Two of these pins, one from each side, form the elbow hinge of a welding robot. Each also anchors a balance spring. Distances run outward from the arm's middle plane.

- Lower arm: a tapered roller bearing, 20 mm bore, at 28 to 43 mm, with a 0.5 mm shim behind it. Then a lip seal for a 26 mm shaft, at 43.5 to 50.5.
- Forearm housing: a 26 mm bore from 54 to 80 mm, ending in a flat face with three M5 threads at radius 20. The pin is fixed to this part.
- Spring: a ball bearing, 12 mm bore and 8 wide, centred at 110 mm and held by an M8 screw and washer.

The worst bearing load is 13.5 kN, across the pin. The spring pulls 640 N. The bearing is packed in grease; spatter falls outside. 2,000 a year.

The pin is a short cantilever out of the housing. At the mouth of its bore, 18.5 mm from the bearing's middle, the bending stress is 13,500 × 18.5 / 1,726 = 145 MPa; at the step to 20 mm it would be about 138, before the notch is counted. With a sharp inside corner at that step, the grinding wheel's edge would have no room, the shim couldn't lie flat, and the notch would be at its worst. So the corner has an undercut DIN 509 F 0.6 × 0.3, outside which the shim bears on a flat 0.8 mm wide. The undercut leaves 19.4 mm and 13,500 × 8 / 717 = 151 MPa, or about 330 with the notch, which is half the 650 MPa at which tempered 42CrMo4 yields.

One 26 mm diameter serves both the seal and the housing's bore. It is 0.02 mm under size, so the pin slides through the housing's bore. Its step to the 20 mm journal pushes the bearing home through the shim.

A 54 mm flange, 5 mm thick, lies on the housing and takes three countersunk M5. Beyond it the stem is a cone from 27 to 17 mm, stiff at its root, and ends in the 12 mm journal with the M8 thread.

All of it is round about one axis, so it is turned from bar. The journals and the seal's track are ground, and the flange is painted.

The model, in OpenSCAD:

```openscad
// Elbow pin.

$fn = 96;
eps = 0.01;

PITCH = 1.25;                 // coarse thread of M8
CLEAR = 5.5;                  // clearance hole of M5
SPRING_AT = 110;
ELBOW_BOSS = 80;
ELBOW_SCREWS = [for (k = [0:2]) 20 * [cos(90 + 120 * k), sin(90 + 120 * k)]];
EDGE = 0.4;                   // chamfer of the outer corners

// A bearing's seat on its shaft: the middle of m5
function journal(d) = d + 0.01;

EYE_HALF = 4;
// each bearing lies packed in grease between a blind seat and a lip seal
ELBOW_BEARING = 28;
ELBOW_SEAL = 43.5;
PIN_END = SPRING_AT + EYE_HALF;

BEARING_R = journal(20) / 2;
SEAL_R = (26 - 0.02) / 2;
BOSS_R = 54 / 2;
BOSS_TOP = ELBOW_BOSS + 5;
STEM_FOOT_R = 13.5;           // its stem is a cone
STEM_R = 17 / 2;
EYE_R = journal(12) / 2;

// An undercut DIN 509 F 0.6 x 0.3 behind the bearing gives the grinding wheel's edge room and lets the shim lie flat
UNDERCUT_R = 0.6;
UNDERCUT_FLOOR = BEARING_R - 0.3;
UNDERCUT_TOP = ELBOW_SEAL + 0.295;
UNDERCUT_SLOPE = atan2(0.295, 2.1);
UNDERCUT_ARC_Z = UNDERCUT_TOP - UNDERCUT_R / tan((90 - UNDERCUT_SLOPE) / 2);
UNDERCUT_STEPS = 16;
UNDERCUT = [
    [BEARING_R, ELBOW_SEAL - 2.5],
    [UNDERCUT_FLOOR, ELBOW_SEAL - 1.38],
    for (k = [0:UNDERCUT_STEPS])
        let (a = 180 - (90 + UNDERCUT_SLOPE) * k / UNDERCUT_STEPS)
        [UNDERCUT_FLOOR + UNDERCUT_R + UNDERCUT_R * cos(a), UNDERCUT_ARC_Z + UNDERCUT_R * sin(a)],
    [UNDERCUT_FLOOR + 2.1, ELBOW_SEAL]
];

// Half section of the turned pin, as (radius, height) points
ELBOW_PIN = concat(
    [
        [0, ELBOW_BEARING],
        [BEARING_R - EDGE, ELBOW_BEARING],
        [BEARING_R, ELBOW_BEARING + EDGE]
    ],
    UNDERCUT,
    [
        [SEAL_R - EDGE, ELBOW_SEAL],
        [SEAL_R, ELBOW_SEAL + EDGE],
        [SEAL_R, ELBOW_BOSS],
        [BOSS_R - EDGE, ELBOW_BOSS],
        [BOSS_R, ELBOW_BOSS + EDGE],
        [BOSS_R, BOSS_TOP - EDGE],
        [BOSS_R - EDGE, BOSS_TOP],
        [STEM_FOOT_R, BOSS_TOP],
        [STEM_R, SPRING_AT - EYE_HALF - EDGE],
        [STEM_R - EDGE, SPRING_AT - EYE_HALF],
        [EYE_R, SPRING_AT - EYE_HALF],
        [EYE_R, PIN_END - EDGE],
        [EYE_R - EDGE, PIN_END],
        [0, PIN_END]
    ]
);

// Threaded hole, down from the origin, with its core drilled deeper
module tapped(d, depth) {
    core = d / 2 - PITCH / 2;
    bottom = depth + 2 * PITCH;
    rotate_extrude()
        polygon([
            [0, eps], [d / 2, eps], [d / 2, -depth], [core, -depth],
            [core, -bottom], [0, -bottom - core * tan(20)]
        ]);
}

// Countersunk screw hole, down from the origin
module sunk(d, depth) {
    head = 1.14 * d;
    shank = CLEAR / 2;
    rotate_extrude()
        polygon([
            [0, eps], [head, eps], [head, 0], [shank, shank - head],
            [shank, -depth], [0, -depth - shank * tan(20)]
        ]);
}

difference() {
    rotate_extrude()
        polygon(ELBOW_PIN);
    translate([0, 0, PIN_END])
        tapped(8, 17);
    for (p = ELBOW_SCREWS)
        translate([p[0], p[1], BOSS_TOP])
            sunk(5, 6);
}
```
